Ten million of these a year close the front of a drug injector. The part seals against a port's own membrane, and a needle passes through both and back.

Zero is the seat in the injector's plastic head. From there a 6.4 mm bore rises 1.7 mm to a step, above which the pocket is 7.8 mm wide. A plastic lip is rolled over the part once it is in. The lip's underside lies at 2.65 mm, its top at 3.15 mm, and its opening is 5.9 mm. The port's membrane meets ours at 4.9 mm, on a face 4.7 mm across.

The needle is 1.3 mm thick, with a sideways opening just under 4 mm long that must never bridge the part. After the needle leaves, the hole has to close and stay dry. Pressure inside reaches 3 bar, and users wipe the face with 70% alcohol.

A needle opening of almost 4 mm asks for a solid plug, not a thin skin. This one is 5.2 mm thick, so one end of the opening is always shut by rubber, and the bore wipes the needle as it leaves.

TPE closes again after piercing. It also needs no cure, which suits injection moulding at this volume. The gate lies on the rim, away from the pierced area and the sealing faces.

The foot is 6.7 mm across for the 6.4 mm bore, and 2 mm tall where the seat is 1.7 mm deep. The flange above is 1.25 mm tall in a gap of 0.95 mm. Both are thus squeezed by 0.3 mm, which seals the edge and presses the rubber together round the needle's path. The flange reaches 0.95 mm under the lip, which holds it against 0.3 x 32 = 10 N at 3 bar. The 4.7 mm face stands 1.75 mm proud of the lip, where it can be wiped.

The part in build123d (millimetres):

```python
"""Membrane, at its free size. Zero is the underside of its foot, drawn 0.3 mm below the seat in the plastic head."""

from build123d import *

LENGTH = 71
STROKE = 21
PLAY = 0.15
HUB_FLOOR = 7.8
HEAD_TOP = 39
COLLAR_R, LIP_T, LIP_R = 4.4, 0.5, 2.95
SEAT_R = 3.2
SEAT = 37.3
FACE_R, FACE_H = 2.35, 1
MEMBRANE_SQUEEZE = 0.3  # at the lip and again at the seat
PISTON_Z = HUB_FLOOR + STROKE
MEMBRANE_Z = PISTON_Z + SEAT - MEMBRANE_SQUEEZE
POCKET_R = COLLAR_R - LIP_T


def corner(sketch, x, y):
    return sketch.vertices().sort_by_distance((x, y, 0))[0]


top, rim_z = LENGTH - MEMBRANE_Z, PISTON_Z + HEAD_TOP - MEMBRANE_Z
plug_r, shoulder = SEAT_R + PLAY, rim_z + POCKET_R - LIP_R + MEMBRANE_SQUEEZE
with BuildPart() as membrane:
    with BuildSketch(Plane.XZ) as section:  # solid, and thicker than the cannula's bevel is long
        Polygon((0, 0), (plug_r, 0), (plug_r, rim_z), (POCKET_R, rim_z), (POCKET_R, shoulder), (LIP_R, shoulder),
                (LIP_R, top - FACE_H), (FACE_R, top - FACE_H), (FACE_R, top), (0, top), align=None)
        chamfer(corner(section, plug_r, 0), 0.2)
        fillet(corner(section, POCKET_R, shoulder), 0.9)
        fillet(corner(section, LIP_R, top - FACE_H), 0.5)
        fillet(corner(section, FACE_R, top), 0.5)
    revolve()

result = membrane.part
```
